All supplies of a robot enter through one removable panel at the back of its cast base, which has a face 240 mm wide at its foot and 230 mm at its top, with its upright edges rounded by 8 mm, from 108 mm below to 82 mm above the panel's centre, with a 176 x 118 mm opening and M5 threads at x ±99 and y -67, 0 and 67. Seen from outside and measured from that centre, it carries a connector at (-42, 8) with a 66 x 36 mm cut-out and M4 screws at 88 x 40; an M14 air inlet at (60, 34); an M5 earth screw at (80, -12); a 34 mm square battery box, its corners rounded by 3 mm, at (24, -41) with M3 screws 46 apart; and, inside, a circuit board at (-42, -39) on M3 standoffs at 71 x 25. It must seal on 3 mm foam against coolant mist and bear the pull of the cables; 3,000 a year.

Most of this panel is holes, so laser cutting from flat plate suits it: every opening but the cores of the six M3 threads comes in one pass, and a layout change needs no tool. Those cores are 2.5 mm wide, half the plate's thickness, and a laser would leave them too rough and hard to tap; it only marks them, and they are drilled.

I choose 5 mm S235. The plate is thick enough to tap, which gives the M5 earth screw one diameter of thread and saves loose nuts behind the screws. It also stays flat between the six screws that squeeze the foam.

At 216 x 152 mm the panel covers the opening by 20 mm at the sides and 17 mm above and below. That leaves room for the foam and for spacers round the screws. The battery opening is 35 mm square and the air hole 14.5 mm, so both parts drop in freely.

Tumbling breaks the cut edges before painting. The threads are masked from the paint, and so is a 12 mm spot on the outside round the earth screw, whose terminal must bear on bare metal.

The part in build123d (millimetres):

```python
"""Connector panel."""

import math
from collections import namedtuple
from build123d import *

X, Y, Z = Vector(1, 0, 0), Vector(0, 1, 0), Vector(0, 0, 1)
Holes = namedtuple("Holes", "kind d depth way at sink sink_d", defaults=(0, 0))  # kind: clear, tap, tap through, ream, plain
Bore = namedtuple("Bore", "way at steps cored", defaults=(0,))  # steps: (diameter, depth[, True for a lead-in])
Pocket = namedtuple("Pocket", "way at length width radius stock")
Slot = namedtuple("Slot", "way at along width length depth")


def on(point, way):
    """The plane through a point that looks along way."""
    across = Y if abs(way.X) > 0.9 else X
    return Plane(point, x_dir=across - way * across.dot(way), z_dir=way)


def spots(centre, way, places):
    return tuple(tuple(on(centre, way).from_local_coords(place)) for place in places)


def corners(length, width):
    return [(i * length / 2, j * width / 2) for i, j in ((1, 1), (-1, 1), (-1, -1), (1, -1))]


PITCH = {3: 0.5, 4: 0.7, 5: 0.8, 6: 1, 8: 1.25, 10: 1.5, 16: 2}  # ISO 261 coarse
CLEAR = {3: 3.4, 4: 4.5, 5: 5.5, 6: 6.6, 8: 9, 10: 11, 16: 18}  # ISO 273 medium, but for M16, which has 17.5 there
SINK = {3: 6, 4: 8, 5: 10, 6: 11, 8: 15, 10: 18}
LEAD_IN = 0.5
PANEL = (216, 152, 5)
PANEL_R = 6
PANEL_PLACES = [(u, v) for u in (-99, 99) for v in (-67, 0, 67)]
SOCKET_AT = (-42, 8)
SOCKET_CUTOUT = (66, 36)
AIR_AT, EARTH_AT = (60, 34), (80, -12)
BATTERY_AT = (24, -41)
BATTERY_BOX = (34, 34, 62)
BOARD_AT = (-42, -39)
BOARD = (80, 34, 1.6)
BOARD_PLACES = corners(BOARD[0] - 9, BOARD[1] - 9)
SOCKET_PLACES, BATTERY_PLACES = corners(88, 40), [(-23, 0), (23, 0)]
PANEL_HOLES = Holes("clear", 5, PANEL[2], Z, spots((0, 0, PANEL[2]), Z, PANEL_PLACES))
PANEL_TAPS = [Holes("tap through", d, PANEL[2], Z, spots((*at, PANEL[2]), Z, places)) for d, at, places in (
    (4, SOCKET_AT, SOCKET_PLACES), (5, EARTH_AT, [(0, 0)]), (3, BATTERY_AT, BATTERY_PLACES), (3, BOARD_AT, BOARD_PLACES))]
AIR_HOLE = 14


def half_section(points):
    """A closed outline of (radius, z), to revolve about Z."""
    with BuildSketch(Plane.XZ) as sketch:
        with BuildLine():
            Polyline(*points, close=True)
        make_face()
    return sketch.sketch


def hull_path(circles):
    """Where a band round circles (u, v, radius), taken anticlockwise, meets each, passes its middle, and leaves it."""
    leave = [math.atan2(b[1] - a[1], b[0] - a[0]) - math.acos((a[2] - b[2]) / math.dist(a[:2], b[:2])) for a, b in zip(circles, [*circles[1:], circles[0]])]
    arcs = []
    for k, (u, v, radius) in enumerate(circles):
        wrap = (leave[k] - leave[k - 1]) % math.tau
        arcs.append([(u + radius * math.cos(leave[k - 1] + wrap * t), v + radius * math.sin(leave[k - 1] + wrap * t)) for t in (0, 0.5, 1)])
    return arcs


def hull(plane, circles):
    """A section of arcs and their tangents."""
    arcs = hull_path(circles)
    with BuildSketch(plane) as sketch:
        with BuildLine():
            for arc, following in zip(arcs, [*arcs[1:], arcs[0]]):
                ThreePointArc(*arc)
                Line(arc[2], following[0])
        make_face()
    return sketch.sketch


def oblong(u0, u1, v0, v1, radius):
    return [(u1 - radius, v1 - radius, radius), (u0 + radius, v1 - radius, radius), (u0 + radius, v0 + radius, radius), (u1 - radius, v0 + radius, radius)]


def hole_steps(holes):
    """Diameters and depths of one hole, from its mouth."""
    steps = [(holes.sink_d or SINK[holes.d], holes.sink)] if holes.sink else []
    if holes.depth:
        steps.append((CLEAR[holes.d] if holes.kind == "clear" else holes.d, holes.depth))
    if holes.kind == "tap":
        steps.append((holes.d - PITCH[holes.d], holes.depth + 2 * PITCH[holes.d]))
    if holes.kind == "ream":
        steps.append((holes.d - 0.2, holes.depth + 1))
    return steps


def bore_line(bore):
    line, top = [(0, 0)], 0
    for d, depth, *fit in bore.steps:
        line += [(d / 2 + LEAD_IN, -top), (d / 2, -top - LEAD_IN)] if fit else [(d / 2, -top)]
        line.append((d / 2, -depth))
        top = depth
    return [*line, (0, -top)]


def slot_mouth(slot):
    with BuildSketch(Plane(slot.at, x_dir=slot.along, z_dir=slot.way)) as mouth:
        SlotOverall(slot.length, slot.width)
    return mouth.sketch


def machine(*features):
    """Cuts flats, pockets, slots, bores and holes in the part that is being built."""
    for feature in features:
        if isinstance(feature, Holes):
            with Locations(*(on(point, feature.way) for point in feature.at)):
                for d, depth in hole_steps(feature):
                    Cylinder(d / 2, depth, align=BELOW, mode=Mode.SUBTRACT)
        elif isinstance(feature, Bore):
            revolve(on(feature.at, feature.way) * half_section(bore_line(feature)), Axis(feature.at, feature.way), mode=Mode.SUBTRACT)
        elif isinstance(feature, Slot):
            extrude(slot_mouth(feature), feature.depth, dir=-feature.way, mode=Mode.SUBTRACT)
        elif isinstance(feature, Pocket):
            floor = hull(on(feature.at, feature.way), oblong(-feature.length / 2, feature.length / 2, -feature.width / 2, feature.width / 2, feature.radius))
            extrude(floor, feature.stock + 1, dir=feature.way, mode=Mode.SUBTRACT)
        else:
            with Locations(on(feature.at, feature.way)):
                Box(feature.length, feature.width, feature.stock + 1, align=ABOVE, mode=Mode.SUBTRACT)


ABOVE, BELOW = (Align.CENTER, Align.CENTER, Align.MIN), (Align.CENTER, Align.CENTER, Align.MAX)

with BuildPart() as panel:
    with BuildSketch():
        RectangleRounded(*PANEL[:2], PANEL_R)
        with Locations(SOCKET_AT):
            RectangleRounded(*SOCKET_CUTOUT, 3, mode=Mode.SUBTRACT)
        with Locations(AIR_AT):
            Circle(AIR_HOLE / 2 + 0.25, mode=Mode.SUBTRACT)
        with Locations(BATTERY_AT):
            RectangleRounded(BATTERY_BOX[0] + 1, BATTERY_BOX[1] + 1, 3, mode=Mode.SUBTRACT)
    extrude(amount=PANEL[2])
    machine(PANEL_HOLES, *PANEL_TAPS)

result = panel.part
```
